Seen from ahead, the right side of a quadcopter's pilot camera hangs on this piece, which lets the camera tilt from level to 40° upward. It fits a vertical hexagon post, 5 mm across flats, whose axis is the datum and whose angle is random. The camera's side face lies 5 mm inboard; its M2 pivot thread is 7 mm behind the axis and 21.5 mm above the lower deck, and a second M2 thread sits 5.5 mm above the pivot when the camera is level. The upper deck is 35 mm above the lower, which bears a 1 mm foam pad under the camera. A propeller tip sweeps past 6.5 mm outboard of the axis. The fitted mount must stand a 20 N push by hand, and has to come off for repairs. 300 a year.

A sleeve on the post and a flat cheek against the camera do the job. The 6 mm round bore clears the post's corners at any angle. An 8 mm outside leaves 2.5 mm to the propeller, which is tight, so the wall is only 1 mm.

That thin wall and the low volume point to powder-printed PA12: tough whichever way it is loaded, and no mould.

The 3 mm cheek has a hole at the pivot and a curved slot of 5.5 mm radius, whose ends stop the second screw at 0 and 40°. A leg reaches down and a horn up, 34.4 mm in all. The leg sinks 0.4 mm into the foam, which presses the horn against the upper deck, so the clip needs no fastener of its own.

The leg sets the cheek's thickness. Fitted, it is no stronger than off the craft: the decks hold the clip up and down, but sideways the tip has only soft foam to hold it. At 2.2 mm thick, 20 N at the tip would give 20 × 10.4 / (5 × 2.2² / 6) = 52 MPa, about 4 MPa more than the nylon's roughly 48. At 3 mm it gives 20 × 10.4 / (5 × 3² / 6) = 28 MPa, so the leg stands the push. The extra thickness lies outboard, away from the camera; there the foot overhangs the foam pad by 1 mm, and its other 2 mm bear on it.

CAD program (OpenSCAD, mm):

```openscad
/* Right camera clip. A sleeve on the front post, with the cheek that the camera is screwed to. The cheek's leg and horn hold it between the two decks.
The origin is on the post's axis at the sleeve's lower end, 16 above the lower deck; x points outboard and y to the rear. */

$fn = 96;
eps = 0.01;

ARM_T = 4;
PLATE_T = 1.6;
POST_X = 16;
POST_Y = 36;
POST_L = 35;
NOSE_PAD = [26, 9.5, 1];
BATTERY_H = 32;
BATTERY_PAD = [38, 64, 4];  // between the battery and the lower deck
STRAP_T = 1.2;
Z_LOWER = STRAP_T + BATTERY_H + BATTERY_PAD[2];  // underside of the lower deck
Z_FLOOR = Z_LOWER + PLATE_T;  // its upper side
Z_ARM = Z_FLOOR + ARM_T;  // upper side of the arms
Z_UPPER = Z_FLOOR + POST_L;
PILOT_Y = -29;
PILOT_Z = Z_ARM + 17.5;
PILOT_TILT = 40;
PILOT_W = 22;
LOCK_R = 5.5;  // pivot to locking screw
CLIP_D = 8;
CLIP_H = 11;
CLIP_T = 3;  // the cheek's thickness lets its leg stand a 20 N push sideways
Z_CLIP = PILOT_Z - CLIP_H / 2;
CLIP_BORE = 6;  // round, 0.2 over the post's corners, so that the post may stand at any angle
CLIP_LEAD_IN = 0.4;
CLIP_LEG_W = 5;
CLIP_SQUEEZE = 0.4;  // each cheek stands this deep in the nose pad, which presses it up against the upper deck
CLIP_HOLE = 2.4;  // for M2

pivot = [PILOT_Y + POST_Y, CLIP_H / 2];
play = (CLIP_HOLE - 2) / 2 / LOCK_R * 180 / PI;
sole = Z_FLOOR + NOSE_PAD[2] - CLIP_SQUEEZE - Z_CLIP;
top = Z_UPPER - Z_CLIP;
leg = pivot[0] - 1.5;
rear = pivot[0] + 6;

// points of an arc, both ends included
function arc(centre, r, start, sweep) =
    let (n = ceil($fn * abs(sweep) / 360))
    [for (i = [0:n]) centre + r * [cos(start + sweep * i / n), sin(start + sweep * i / n)]];

// the corner p between its neighbours a and b, rounded to radius r
function corner(a, p, b, r) =
    let (
        u = (a - p) / norm(a - p),
        v = (b - p) / norm(b - p),
        half = acos(u * v) / 2,
        centre = p + (u + v) / norm(u + v) * r / sin(half),
        from = p + u * r / tan(half) - centre,
        turn = cross(u, v) < 0 ? 1 : -1
    )
    arc(centre, r, atan2(from[1], from[0]), turn * (180 - 2 * half));

// polygon of [x, y, corner radius]
module rounded_polygon(points) {
    n = len(points);
    xy = [for (p = points) [p[0], p[1]]];
    polygon([
        for (i = [0:n - 1])
            each points[i][2] == 0
                ? [xy[i]]
                : corner(xy[(i + n - 1) % n], xy[i], xy[(i + 1) % n], points[i][2])
    ]);
}

module arc_slot(r, width, start, sweep) {
    polygon(concat(
        arc([0, 0], r + width / 2, start, sweep),
        arc([0, 0], r - width / 2, start + sweep, -sweep)
    ));
    for (a = [start, start + sweep])
        rotate(a) translate([r, 0]) circle(d = width);
}

module outline() {
    difference() {
        rounded_polygon([
            [0, 0, 0],
            [leg, 0, 2],
            [leg, sole, 0.5],
            [leg + CLIP_LEG_W, sole, 0.5],
            [leg + CLIP_LEG_W, -5, 2],
            [rear, 0, 2],
            [rear, top, 0.5],
            [rear - CLIP_LEG_W, top, 0.5],
            [pivot[0] - 4, CLIP_H, 2],
            [0, CLIP_H, 0]
        ]);
        translate(pivot) {
            circle(d = CLIP_HOLE);
            arc_slot(LOCK_R, CLIP_HOLE, 90 - PILOT_TILT + play, PILOT_TILT - 2 * play);  // its ends stop the tilt
        }
    }
}

difference() {
    union() {
        cylinder(d = CLIP_D, h = CLIP_H);
        translate([PILOT_W / 2 - POST_X, 0, 0])
            rotate([90, 0, 90])
                linear_extrude(CLIP_T) outline();
    }
    translate([0, 0, -eps])
        cylinder(d = CLIP_BORE, h = CLIP_H + 1 + eps);  // past the sleeve, to clear the fillet under the horn
    translate([0, 0, -eps])
        cylinder(r1 = CLIP_BORE / 2 + CLIP_LEAD_IN + eps / 2, r2 = CLIP_BORE / 2, h = 2 * CLIP_LEAD_IN + eps);
}
```
